This is the right front edge of a robot's body shell: it joins top deck, side panel and nose, and lets the status lamp show.

x is out from the middle plane, y rearward from the joint with the rear edge cover, z above the floor.

- Frame side at x 183, M3 threads at y -87, z 228 and y -165, z 225.
- Rim of nose and deck from x 155.6, y -300 to x 117, y -21; the deck starts at y -196. The deck is 3 mm thick, underside at z 306.5 + 0.1y. People lean on it, and a stop button sits there near y -125. This cover slides on from the side afterwards.
- Nose tongue 4 mm behind the corner line from x 160, y -294 to x 195, y -265. It takes a screw 36 mm along, at z 90.
- Lamp bars behind that corner, centred at z 161: 4.6 wide, 123.6, 105.6 and 85.6 long, at 9.5, 20 and 30 mm along.
- Side panel behind y -218, up to z 218.
- Bumper carrier under the corner, ahead of y -266, top at z 78.

60 a year, no moulds.

A shell of slanted faces at 60 a year is a case for printing, so this is PA12 with a 4 mm wall, filled, sanded and painted. It ends at the joint, where it is bonded to the rear length.

11 mm posts reach from the wall to the frame's side and take the M3 screws in sunk holes. At the corner one more screw goes through into the nose's tongue. An arched opening frames the side panel and laps over its top edge.

The three lamp bars need slots 5 mm wide through the corner. I run shallow grooves, 4.5 wide and 2 deep, on from the slots up the corner and back along the top, so the slots look like part of a ribbed band.

The deck needs backing where people lean. Two ledges reach 8 mm under its rim, from y -180 to -147 and from -103 to -25, with the stop button's place left free between them. Their lips are bevelled, so they slide under the deck as the cover goes on.

The part in CadQuery (millimetres):

```python
"""Edge front right."""

import math
import cadquery as cq

SEAM = 0.3  # between covers
HALF = 195
BLACK_WALL, BLUE_WALL, PROUD = 4, 3, 1.5  # the black covers stand proud of the blue
LEDGE_Z, SKIRT_Z = 78, 33
TOP_Z, TOP_RISE = 311, 0.1  # side decks: height at y = 0, and rise toward the tail
CORNER, BAND_IN, FACET_IN = (HALF, -265), (160, -294), (80, -329)
TAIL_CORNER = (HALF, 227)
NOSE_R = 24
CREASE = ((-219, 230), (227, 254))  # y, z of the crease along the side
BAND_EDGE = ((189, -252), (134, 131))  # x, y of the top's outer edge
DECK_OUTLINE = [(155.6, -300), (117, -21), (138, 0), (114, 143)]
GROOVES = (9.5, 20, 30)  # from the band's inner edge
GROOVE_W, GROOVE_DEPTH = 4.5, 2
LAMP_Z, LAMP_SLOTS = 161, (124, 106, 86)
ARCH_Y, ARCH_Z, ARCH_R = -218, (203, 211), 36  # the black cover's opening round the side panel
FRONT_LEDGES = [(-180, -147), (-103, -25)]
DECK_LEDGE_W = 8
PANEL_X = 188
BAND_SCREWS = [(-87, 228), (-165, 225)]
CORNER_SCREW = (36, 90)
CARRIER_Y = -266
PLATE_T = 3
FRAME_X = 180

BAND_WAY = (cq.Vector(*CORNER) - cq.Vector(*BAND_IN)).normalized()
BAND = cq.Plane((*BAND_IN, 0), BAND_WAY, BAND_WAY.cross(cq.Vector(0, 0, 1)))  # the ribbed corner's front: y is up, z out


def on_line(line, at):
    (a, u), (b, v) = line
    return u + (v - u) * (at - a) / (b - a)


def top_z(y):
    return TOP_Z + TOP_RISE * y


def on_top(line, y, drop=0):
    """The point at y on a line (x, y) drawn on the top, lowered by drop."""
    return cq.Vector(on_line([p[::-1] for p in line], y), y, top_z(y) - drop)


def side_facet(inset):
    """What lies outside the twisted facet between the crease and the top band."""
    sections = []
    for y in (-270, 262):
        low, high = cq.Vector(HALF, y, on_line(CREASE, y)), on_top(BAND_EDGE, y)
        way = (high - low).normalized()
        out = cq.Vector(way.z, 0, -way.x)
        low, high = low - way * 70 - out * inset, high + way * 30 - out * inset
        sections.append(cq.Wire.makePolygon([low, high, high + out * 90, low + out * 90], close=True))
    return cq.Workplane(obj=cq.Solid.makeLoft(sections, True))


def hull(inset):
    """The right half of the body, inset from the black covers' outside."""
    plan = (
        cq.Workplane("XY", origin=(0, 0, SKIRT_Z - inset))
        .polyline([(0, FACET_IN[1]), FACET_IN, BAND_IN, CORNER, TAIL_CORNER, (0, TAIL_CORNER[1])])
        .close()
    )
    if inset:
        plan = plan.offset2D(-inset, "intersection")
    drop = inset * math.hypot(1, TOP_RISE)
    below_top = (
        cq.Workplane("YZ", origin=(-10, 0, 0))
        .polyline([(-400, 0), (300, 0), (300, top_z(300) - drop), (-400, top_z(-400) - drop)])
        .close()
        .extrude(HALF + 20)
    )
    return (
        plan.extrude(330)
        .intersect(below_top)
        .faces(">Z")
        .edges()
        .filter(lambda e: e.Center().y < CORNER[1])
        .fillet(NOSE_R - inset)
        .cut(side_facet(inset))
    )


# black shell, open toward the deck, the carrier and the side panel
deck = (
    cq.Workplane("XY")
    .polyline([(0, -380), (DECK_OUTLINE[0][0], -380), *DECK_OUTLINE, (0, DECK_OUTLINE[3][1])])
    .close()
    .offset2D(SEAM / 2, "intersection")
    .extrude(400)
)
carrier = cq.Workplane("XY", origin=(0, -380, 0)).box(
    HALF + 5, CARRIER_Y + SEAM + 380, LEDGE_Z + SEAM, centered=False
)
arch = (
    cq.Workplane("YZ", origin=(PANEL_X - 2.5, 0, 0))
    .polyline([(ARCH_Y, 0), (240, 0), (240, ARCH_Z[1]), (ARCH_Y, ARCH_Z[0])])
    .close()
    .extrude(200 - (PANEL_X - 2.5))
    .edges("|X")
    .edges("<Y")
    .edges(">Z")
    .fillet(ARCH_R)
)
body = hull(0).cut(hull(BLACK_WALL)).cut(deck).cut(carrier).cut(arch)

# screw bosses along the side
bosses = (
    cq.Workplane("YZ", origin=(FRAME_X + PLATE_T, 0, 0))
    .pushPoints(BAND_SCREWS)
    .circle(11 / 2)
    .extrude(HALF - 2 - FRAME_X - PLATE_T)
)
body = (
    body.union(bosses)
    .copyWorkplane(cq.Workplane("YZ", origin=(HALF, 0, 0)))
    .pushPoints(BAND_SCREWS)
    .cboreHole(3.4, 6.2, 3, 13)
)

# the front cover ends at y = 0
body = body.cut(cq.Workplane("XY").box(200, 300, 400, centered=False))

# grooves of the ribbed band: along the top, then down the front
groove_floor = hull(GROOVE_DEPTH)
way = (cq.Vector(*DECK_OUTLINE[1]) - cq.Vector(*DECK_OUTLINE[0])).normalized()
for k, at in enumerate(GROOVES):
    front = cq.Vector(*BAND_IN) + BAND_WAY * at
    start, end = front + way * (264 + 2.5 * k), front - way * 10
    middle = (start + end) * 0.5
    groove = (
        cq.Workplane("XY", origin=(0, 0, 230))
        .pushPoints([(middle.x, middle.y)])
        .slot2D((start - end).Length + GROOVE_W, GROOVE_W, math.degrees(math.atan2(way.y, way.x)))
        .extrude(100)
        .cut(groove_floor)
    )
    body = body.cut(groove)

for at, length in zip(GROOVES, LAMP_SLOTS):
    low, high = CORNER_SCREW[1] + 9, 240
    rib = (
        cq.Workplane(BAND)
        .workplane(offset=-GROOVE_DEPTH)
        .pushPoints([(at, (low + high) / 2)])
        .slot2D(high - low + GROOVE_W, GROOVE_W, 90)
        .extrude(GROOVE_DEPTH + 1)
    )
    lamp = (
        cq.Workplane(BAND)
        .workplane(offset=-BLACK_WALL - 0.5)
        .pushPoints([(at, LAMP_Z)])
        .slot2D(length, 5, 90)
        .extrude(BLACK_WALL + 1.5)
    )
    body = body.cut(rib).cut(lamp)

body = (
    body.copyWorkplane(cq.Workplane(BAND))
    .pushPoints([CORNER_SCREW])
    .cboreHole(3.2, 6, 0.5, BLACK_WALL + 0.5)
)

# They slide under a straight run of the deck's rim, and back it against a leaning hand or a blow on the stop button.
ledge_section = [
    (-BLUE_WALL, -DECK_LEDGE_W),
    (-1.5, -DECK_LEDGE_W),
    (0, 3 - DECK_LEDGE_W),
    (0, SEAM),
    (1, SEAM),
    (1, DECK_LEDGE_W),
    (-BLUE_WALL, DECK_LEDGE_W),
]  # up, outward
ledge_drop = (PROUD + BLUE_WALL) * math.hypot(1, TOP_RISE)
for span in FRONT_LEDGES:
    start, end = [on_top(DECK_OUTLINE[:2], y, ledge_drop) for y in span]
    ledge = (
        cq.Workplane(cq.Plane(start, cq.Vector(0, -TOP_RISE, 1), end - start))
        .polyline(ledge_section)
        .close()
        .extrude((end - start).Length)
    )
    body = body.union(ledge)

result = body
```
